- Carries a drone's flight controller, whose gyros must be shielded from rotor vibration, about 53 Hz in hover.
- Datum: centre of the board.
- Board: 76 x 62 mm, on four M3 clinch standoffs of hardened stainless steel at (±33, ±26), each needing a 4.2 mm hole. Its cover measures 80 x 66 mm.
- Underneath: four self-adhesive gel pads, 10 x 10 x 6 mm, centred at (±23, ±25), on a flat plate.
- Board and cover weigh only about 30 g, too little for the pads to isolate well.
- Dry, closed bay.
- One per craft, 300 a year.

The pads isolate only if what floats on them is heavy enough, so this plate is there for its mass as much as for its four holes. In 2 mm stainless 304 it weighs about 83 g and brings the floating mass to some 113 g. I estimate about 24 Hz on these pads, under half of the 53 Hz disturbance; it has to be measured.

The same plate in aluminium would weigh about 28 g. With half the floating mass, the frequency would rise by a factor of 1.4, to about 34 Hz.

The outline is 80 x 66 mm with 6 mm corners, the same as the cover, so it takes no more floor than the controller itself. The pads lie wholly under it. Four 4.2 mm holes take the standoffs, which must be of the hardened grade: ordinary ones are too soft to clinch into 304. It is laser cut and stays flat.

The part in OpenSCAD (millimetres):

```openscad
// Controller tray.

$fn = 96;

clinch_hole = 4.2;  // M3
sheet = 2;
board_bolts = [for (x = [-33, 33], y = [-26, 26]) [x, y]];
control_tray = [80, 66];
corner_r = 6;
eps = 0.01;

module rounded_rectangle(size, r) {
    offset(r) offset(delta = -r) square(size, center = true);
}

// Holes at each place, through the sheet
module bore(places, d, depth) {
    for (p = places)
        translate([p[0], p[1], -eps])
            cylinder(d = d, h = depth + 2 * eps);
}

// Of steel, so that its mass steadies the gyro on the gel pads
difference() {
    linear_extrude(sheet) rounded_rectangle(control_tray, corner_r);
    bore(board_bolts, clinch_hole, sheet);
}
```
